This link joins a robot's shoulder to its elbow. Take its shoulder end as z = 0.

At each end an aluminium spigot, 104.85 mm across and 25 mm long, enters the link and is bonded in with epoxy. The shoulders behind the spigots are 425.6 mm apart and 110 mm across; the outside should run on flush from them. Four solid pins, 4 mm across and 6 mm long, cross each joint 12 mm from the shoulder, at 45, 135, 225 and 315°. They set the angle between the ends and back up the glue. The spigots' walls are 3.4 mm.

Two pairs of wires run through the inside. The worst bending is 673 N m, when the shoulder's brake slips at its highest friction. The link should be stiff, since its sag shows at the tool, and light, since the shoulder carries it. It will get scratched and wiped down. We need 1,500 a year.

Bending and twist from any side suit a round tube, with its metal as far out as the 110 mm shoulders allow. Stock 110 mm tube with a 3 mm wall, in 6063-T6, needs only sawing to 425.6 mm and work on its ends. It weighs about 1.1 kg.

An extruded bore is not true enough for an even glue line, so both ends are bored to 105 mm. That leaves 0.075 mm of glue all round. The bores are 26 mm deep, 1 mm more than the spigots, so the shoulders always close.

The wall there is 2.5 mm, and 673 N m gives 673,000 / 22,200 = 30 MPa. Even three times that at the edge of a pin hole is well within the alloy. The pins fill 2.5 mm of tube and the spigot's wall, and so end flush. Anodising takes the wiping and scratches.

CAD program (build123d, mm):

```python
"""Upper arm tube."""

import math
from types import SimpleNamespace as Sizes
from build123d import *

UPPER_ARM = 612
WRIST_OFFSET = 163.9  # axis 5 beside axis 1
WRIST_STEP = 115.7  # from one wrist axis to the next but one
ELBOW_OFFSET = 130  # upper tube to forearm tube
LEAD = 0.4  # lead-in chamfer
SLANT = 18  # of the housing's rim
LIP = 1.5  # step that carries the slide ring
SLIDE_T = 1
COVER_T = 1.5
BEARING_W = 7
SHIELD = Sizes(t=4, spigot=2, lip=1.5)
SNAP_RING = Sizes(wide=2.3, deep=0.6, groove=1.3, land=1.2, gap=30)
SEAL_CUP = Sizes(t=1.2, hub=2, seal=4)
STAR = Sizes(t=1.5, arms=6, arm=5, above=1.3)
BRAKE_WASHER = Sizes(t=0.8, tab=1.4, slot=4, play=0.25)
SPRING_ROOM = 0.3  # from the fitted disc spring to flat
DISC_H = 2.8
BOARD = Sizes(t=1.6, above=13, hole=19, notch=15, peg=3)
SINK = Sizes(t=3, above=3, hub=30)
MAGNET_RING = Sizes(d=29, track=2.5, hub=23, h=7.5, above=1.5, screw=3)
OPTIC = Sizes(deep=5.1, wide=4, h=1.7, gap=1.2, inset=3, lines_per_inch=212)
ARM_KIT = Sizes(name="Arm", journal=25, bearing=6805, bearing_d=37, pin_at=33, star_hub=46, disc=44, disc_bore=23, washer=42, groove=23.9)


def module(**sizes):
    """A joint module. Its origin is where the joint's axis, z, meets the port's, x; the output looks down, the cap up."""
    m = type("Module", (), sizes)
    m.r = m.d / 2
    m.port_r = m.r - 0.5
    m.ring_d = m.d + 0.2
    m.lip_d = m.ring_d - 2 * (COVER_T + SLIDE_T)
    m.ring_w = LIP + m.groove - 0.3
    m.z_front = -m.out + m.rim + m.groove
    m.z_gear = -m.out + m.hub
    m.z_ring = m.z_gear + m.gear.screw + 1
    m.z_brim = m.z_gear + m.gear.long
    m.z_floor = m.z_brim + m.bulkhead
    m.z_stack = m.z_brim + 2 + m.motor.ends
    m.z_stack_end = m.z_stack + m.motor.stack
    m.z_seat = m.z_stack_end + m.motor.ends + 1.5 + SHIELD.spigot
    m.z_shield = m.z_seat + SHIELD.t
    m.z_front_bearing = m.z_gear + 1 - BEARING_W
    m.z_rear_bearing = m.z_shield - SHIELD.lip - BEARING_W
    m.z_boss = m.z_rear_bearing - SNAP_RING.groove - SNAP_RING.land
    m.z_seal = m.z_brim - SEAL_CUP.seal
    m.z_star = m.z_shield + STAR.above
    m.z_slot = m.z_star - BRAKE_WASHER.t - 0.5
    m.z_spring = m.z_star + STAR.t + BRAKE_WASHER.t
    m.z_clip = m.z_spring + m.spring.t + SPRING_ROOM
    m.z_board = m.z_shield + BOARD.above
    m.z_disc = m.z_board - OPTIC.h - OPTIC.gap - DISC_H
    m.z_sink = m.z_board + BOARD.t + SINK.above
    m.z_deck = m.z_sink + SINK.t
    m.z_tube_end = m.z_deck + MAGNET_RING.above + MAGNET_RING.h
    m.z_cap_boss = m.z_deck + m.cap_post
    m.z_rim = m.r * (1 - math.tan(math.radians(SLANT)))
    m.shield_bore = m.motor.d - 2
    m.sleeve_d = m.motor.d + 2 * m.wall + 1
    m.board_r = m.post_at + m.post + 1.5
    return m


LARGE = module(
    name="Large", d=150, out=89.3, port=WRIST_OFFSET - WRIST_STEP + ELBOW_OFFSET - 89.3, top=88, blend=12, nose=5, rim=5, groove=6.5,
    wall=4.5, hub=17, seal=5, bulkhead=13, pilot=112, kit=ARM_KIT, shaft_bore=21, shaft_seal=Sizes(bore=40, d=50),
    seam=Sizes(screw=6, long=16, n=12, pcd=130),
    gear=Sizes(frame=32, d=142, long=42, teeth=81, spline=110, face=15, race=104, roller=9, bore=36, screw=5, pcd=132, n=12, bolt=45, out_pcd=98, out_bolt=20, bears=(281, 841), grams=(1400, 200, 950, 350)),
    motor=Sizes(d=85, stack=34, ends=5.5, gap=63, bore=51, torque=3.4, amps=15, wire="AWG14", pins="VWU", grams=(520, 140, 249)), spring=Sizes(t=0.7, free=1.9, newtons=400),
    post=4, post_at=60, posts=(45, 135, 225, 315), cap_post=34, brake_angle=270, lead_angle=-22, wing=(42, 30), rated=270, peak=330, speed=120,
    leads=(100, 23, 45), tails=(41, 35), lead_top=37, sockets=Sizes(tube=(40, 105), port=(40, 72), motor=(42, -22), brake=(36, 246), encoder=(44, 151)),
    cans=((56, 159), (56, 173), (56, 187), (56, 201), (39, 293)), pegs=((32.5, -21), (47.2, -14.7)))
MEDIUM = module(
    name="Medium", d=118, out=70, port=68, top=69, blend=8, nose=3.8, rim=4, groove=5,
    wall=4, hub=13.5, seal=4, bulkhead=10.5, pilot=90, kit=ARM_KIT, shaft_bore=21, shaft_seal=Sizes(bore=32, d=42),
    seam=Sizes(screw=4, long=12, n=10, pcd=103),
    gear=Sizes(frame=25, d=110, long=34, teeth=63.5, spline=85, face=11, race=80, roller=7, bore=29, screw=4, pcd=101, n=12, bolt=35, out_pcd=75, out_bolt=16, bears=(140, 369), grams=(610, 120, 410, 170)),
    motor=Sizes(d=70, stack=22, ends=5, gap=51, bore=40, torque=1.5, amps=10, wire="AWG16", pins="UVW", grams=(240, 80, 118)), spring=Sizes(t=0.6, free=1.5, newtons=175),
    post=4, post_at=46, posts=(45, 135, 225, 315), cap_post=19, brake_angle=270, lead_angle=-22, wing=(42, 30), rated=120, peak=150, speed=180,
    leads=(77, 23, 45), tails=(26, 29), lead_top=25, sockets=Sizes(tube=(32, 107), port=(32, 73), motor=(33, -22), brake=(36, 246), encoder=(42, 151)),
    cans=((44, 209), (39, 293), (28, 14)), pegs=())
UPPER_TUBE = Sizes(d=110, tie=(335, -25, -30), wall=3, bore=105, lap=25)  # wall, and the ends' bore and lap
TUBE_FLANGE = Sizes(t=10, flare=5, neck=14, wall=3.5)
NECK_COLLAR = 5
TUBE_SCREW = Sizes(at=8, n=4, head=6.72)  # ISO 10642 M3
TUBE_PIN = Sizes(at=12, n=4, d=4, long=6)  # solid grooved pins, driven flush with wet epoxy, clock the upper arm's ends, back up the bond and shut their holes


def corners(outline):
    """An outline of (diameter, z) or (diameter, z, chamfer) as points (radius, z)."""
    points, out = [Vector(row[0] / 2, row[1]) for row in outline], []
    for k, row in enumerate(outline):
        here, sides = points[k], (points[k - 1], points[(k + 1) % len(points)])
        out += [here + (side - here).normalized() * row[2] for side in sides] if len(row) > 2 else [here]
    return [(p.X, p.Y) for p in out]


def half_section(outline):
    with BuildSketch(Plane.XZ) as section:
        with BuildLine():
            Polyline(corners(outline), close=True)
        make_face()
    return section.sketch


def round_about(radius, angles, z=0):
    return [Rot(0, 0, angle) * Pos(radius, 0, z) for angle in angles]


def bolt_circle(pcd, n, z=0, turn=0):
    """n places that straddle the x axis."""
    return round_about(pcd / 2, [turn + (k + 0.5) * 360 / n for k in range(n)], z)


def neck_length(m):
    return m.rim + m.groove + LIP + NECK_COLLAR


UPPER_TUBE.long = UPPER_ARM - LARGE.port - TUBE_FLANGE.neck - MEDIUM.port - neck_length(MEDIUM)


def cross_places(tube, z, inward=1):
    """On a tube's outside, over the pins or screws of its end at z."""
    fixing = TUBE_PIN if tube is UPPER_TUBE else TUBE_SCREW
    return [place * Rot(0, 90, 0) for place in bolt_circle(tube.d, fixing.n, z + inward * fixing.at)]


def tube_outline(tube):
    """Both ends are bored for the spigots."""
    raw, deep = tube.d - 2 * tube.wall, tube.lap + 1
    return [(tube.bore, 0, LEAD), (tube.d, 0), (tube.d, tube.long), (tube.bore, tube.long, LEAD), (tube.bore, tube.long - deep), (raw, tube.long - deep), (raw, deep), (tube.bore, deep)]


def tube_fixings(tube):
    return cross_places(tube, 0) + cross_places(tube, tube.long, -1)


with BuildPart() as tube:
    revolve(half_section(tube_outline(UPPER_TUBE)), Axis.Z)
    with Locations(tube_fixings(UPPER_TUBE)):
        Hole(TUBE_PIN.d / 2, 5)

result = tube.part
```
